Silt wears shaft seals. This part holds both seals of an underwater motor and must come out toward the propeller with hand tools, leaving the bearing where it is.

Datum: the front face of the bearing's outer ring, 26 mm across, positive toward the sea. The part also has to hold that ring in place, touching it only outside 22 mm diameter.

- Aluminium nose: front face at 16 mm, 33.6 mm across; 29 mm bore down to 7.5 mm, then M28 × 1 down to 1.5 mm. The outline closes from there at 43° a side.
- Shaft: 10 mm, with a 13 mm collar up to 2 mm.
- Inner seal 10 × 18 × 4, then a 3 mm spacer ring of 20 mm, then outer seal 10 × 20 × 5.
- A 19 mm washer turns with the shaft from 20 mm on; the propeller hub starts at 22.5 mm.

Sea pressure is 3.5 MPa, salt water. 400 a year.

The carrier screws into the nose and forms its tip. Two 3.2 mm holes on a 27 mm circle take a pin spanner.

Its head starts at 16.2 mm, 0.2 mm clear of the nose, so the rear end always lands on the bearing ring first. The sea adds 3.5 × π/4 × (29² − 10²) = 2.0 kN in the same direction. Two O-rings on the spigot keep water from the thread.

The seal seats step from 18 to 20 mm at 11 mm, so both seals and the spacer go in from the sea side. The inner seal rests on a wall with a 10.6 mm bore, only 0.3 mm off the shaft, so pressure can't push it through. The 20 mm bore runs on to 22 mm and surrounds the washer's rim with a 0.5 mm gap that holds back grit.

It is turned from 6061-T6, like the nose, with both seats in one chucking, and hard anodised.

CAD program (CadQuery, mm):

```python
"""Seal carrier. The tip of the nose. With propeller, pin and washer off, a pin spanner takes it out with both seals, and the motor stays shut."""

import math
import cadquery as cq

POD_D = 65.5
NOSE_L, NOSE_STRAIGHT, NOSE_R, NOSE_ANGLE = 50.5, 8.5, 48, 43
EDGE = 0.3
LEAD_IN = 0.5
COAT_GROWTH = 0.02
GROOVE_W = 2
GROOVE_DEPTH = 1.2
GROOVES_AT = (1.6, 4.6)
SPIGOT_PLAY = 0.04 + 4 * COAT_GROWTH
SPIGOT_LAND = 8
RELIEF_W = 2
SPIGOT_RELIEF = 1.4
NOSE_HOLE_D, NOSE_SHOULDER = 22, 20.5  # the shoulder takes the thrust and the sea's pressure on shaft and carrier, 2.5 kN together
NOSE_FACE = 44.5  # from here the seal carrier's head goes on to the tip
FRONT_BEARING = (10, 26, 8, 15.1)
OUTER_SEAL_D = 20
INNER_SEAL_D, INNER_SEAL_W = 18, 4
LANTERN_AT = 11
BACKING_D = 10.6
CARRIER_SOCKET_D, CARRIER_THREAD_D = 29, 28
CARRIER_GAP = 0.2  # under its head, so that it always clamps the bearing's outer ring
CARRIER_RIM, CARRIER_RECESS_L = 0.3, 4.5
SPANNER_HOLES, SPANNER_HOLE_D, SPANNER_PCD, SPANNER_FLOOR = 2, 3.2, 27, 1
NOSE_BEND = (POD_D / 2 - NOSE_R * (1 - math.cos(math.radians(NOSE_ANGLE))), NOSE_STRAIGHT + NOSE_R * math.sin(math.radians(NOSE_ANGLE)))
NOSE_TAPER = 2 * math.tan(math.radians(NOSE_ANGLE))
NOSE_FACE_D, NOSE_TIP_D = (2 * NOSE_BEND[0] - (z - NOSE_BEND[1]) * NOSE_TAPER for z in (NOSE_FACE, NOSE_L))
CARRIER_L = NOSE_L - NOSE_SHOULDER - FRONT_BEARING[2]
CARRIER_HEAD = CARRIER_L - (NOSE_L - NOSE_FACE) + CARRIER_GAP
CARRIER_HEAD_D = NOSE_FACE_D - (CARRIER_GAP + CARRIER_RIM) * NOSE_TAPER

THREAD_CHAMFER = 0.7
spigot_r = (CARRIER_SOCKET_D - SPIGOT_PLAY) / 2
relief_r = (CARRIER_THREAD_D - SPIGOT_RELIEF) / 2
thread_r = CARRIER_THREAD_D / 2
land_end = CARRIER_HEAD - SPIGOT_LAND
thread_from = land_end - RELIEF_W
inner_seat = LANTERN_AT - INNER_SEAL_W

# Half section: (radius, z)
profile = [
    # bore, from the bearing to the tip
    (NOSE_HOLE_D / 2, 0),
    (NOSE_HOLE_D / 2, CARRIER_RECESS_L),
    (BACKING_D / 2, CARRIER_RECESS_L),
    (BACKING_D / 2, inner_seat),
    (INNER_SEAL_D / 2, inner_seat),
    (INNER_SEAL_D / 2, LANTERN_AT - EDGE),
    (INNER_SEAL_D / 2 + EDGE, LANTERN_AT),
    (OUTER_SEAL_D / 2, LANTERN_AT),
    (OUTER_SEAL_D / 2, CARRIER_L - LEAD_IN),
    (OUTER_SEAL_D / 2 + LEAD_IN, CARRIER_L),
    # head
    (NOSE_TIP_D / 2, CARRIER_L),
    (CARRIER_HEAD_D / 2, CARRIER_HEAD + CARRIER_RIM),
    (CARRIER_HEAD_D / 2, CARRIER_HEAD),
    # spigot and thread
    (spigot_r, CARRIER_HEAD),
    (spigot_r, land_end + LEAD_IN),
    (spigot_r - LEAD_IN, land_end),
    (relief_r, land_end),
    (relief_r, thread_from),
    (thread_r, thread_from),
    (thread_r, THREAD_CHAMFER),
    (thread_r - THREAD_CHAMFER, 0),
]
carrier = cq.Workplane("XZ").polyline(profile).close().revolve(360, (0, 0, 0), (0, 1, 0))

# Grooves for O-rings that seal in the socket, squeezed 20%
for z in GROOVES_AT:
    groove = (
        cq.Workplane("XY", origin=(0, 0, CARRIER_HEAD - z - GROOVE_W))
        .circle(CARRIER_SOCKET_D / 2)
        .circle(CARRIER_SOCKET_D / 2 - GROOVE_DEPTH)
        .extrude(GROOVE_W)
    )
    carrier = carrier.cut(groove)

# Spanner holes, evenly spaced, from half a step past +x
spanner_holes = (
    cq.Workplane("XY", origin=(0, 0, CARRIER_HEAD + SPANNER_FLOOR))
    .polarArray(SPANNER_PCD / 2, 180 / SPANNER_HOLES, 360, SPANNER_HOLES)
    .circle(SPANNER_HOLE_D / 2)
    .extrude(CARRIER_L - CARRIER_HEAD)
)
carrier = carrier.cut(spanner_holes)

result = carrier
```
